- Front balancing plane of a small motor's rotor: metal is drilled out of it, as each rotor needs.
- It also spaces the rotor's four magnets evenly while their glue sets. They are 15 mm wide, stand at 0°, 90°, 180° and 270°, and lie between 11.2 and 13.7 mm radius.
- Datum: the front end of the steel core, level with the magnets' ends. The core is 22.36 mm in diameter.
- Shaft: 9.98 mm, plain.
- The front bearing starts 9.5 mm in front of the datum, and a puller must get behind it.
- The stator's bore round it is 29 mm.
- A glass tape 0.3 mm thick is wound over the magnets later, to 28 mm across. It runs straight from one magnet to the next, 13.13 mm from the axis at the nearest, and whatever stands between them must stay under it.
- It must not short the magnets' field from pole to pole. Up to 5000 rpm.

Touching the ends of four magnets rules out steel, which would lead their flux from one pole to the next. Brass does not, it is heavy enough to balance with, and it drills cleanly.

The ring is turned from bar, 26 mm across and 4 mm thick, with a reamed 10 mm bore that is bonded to the shaft with 0.02 mm of clearance. Being 1.5 mm clear of the stator all round, it passes through on assembly. It leaves 5.5 mm behind the bearing for the puller.

On the side toward the core, two crossing slots of 15.1 mm are milled 2 mm deep into a raised rim. What remains is four lugs that reach over the core between the magnets, with 0.1 mm of play for each magnet. The rim's inside is 22.6 mm, so the lugs clear the core and the ring seats flat on its end. Their outside, at 13 mm radius, stays 0.13 mm under the tape. No separate spacing jig is needed at this end.

The model, in build123d:

```python
"""Balance ring."""

from build123d import *

LEAD_IN = 0.3
HUB_BORE = 10  # H7
POLES = 4
MAGNET_W = 15
MAGNET_T = 2.5
ROTOR_D, WRAP_T = 28, 0.3
MAGNET_D = ROTOR_D - 2 * WRAP_T
CORE_D = MAGNET_D - 2 * MAGNET_T
RING_D, RING_W = 26, 4  # without the lugs' height
LUG_H, LUG_PLAY = 2, 0.1  # the lugs stand between the magnets and space them
LUG_BORE, LUG_GAP = CORE_D + 2 * LUG_PLAY, MAGNET_W + LUG_PLAY


def circle_angles(count, start=0):
    return [start + k * 360 / count for k in range(count)]


def half_section(corners):
    """The face to revolve about z, through corners (diameter, z, chamfer); the chamfer may be left off."""
    with BuildSketch(Plane.XZ, mode=Mode.PRIVATE) as sketch:
        with BuildLine():
            Polyline([(d / 2, z) for d, z, *_ in corners], close=True)
        make_face()
        for d, z, *size in corners:
            if size:
                chamfer(sketch.vertices().sort_by_distance((d / 2, z, 0))[0], size[0])
    return sketch.sketch


outside = [(RING_D, RING_W, LEAD_IN), (HUB_BORE, RING_W, LEAD_IN)]

with BuildPart() as hub:
    revolve(half_section([(HUB_BORE, 0, LEAD_IN), (LUG_BORE, 0), (LUG_BORE, -LUG_H), (RING_D, -LUG_H, LEAD_IN), *outside]), Axis.Z)
    with BuildSketch():
        for angle in circle_angles(POLES)[:POLES // 2]:
            Rectangle(ROTOR_D, LUG_GAP, angle)
    extrude(amount=-LUG_H, mode=Mode.SUBTRACT)

result = hub.part
```
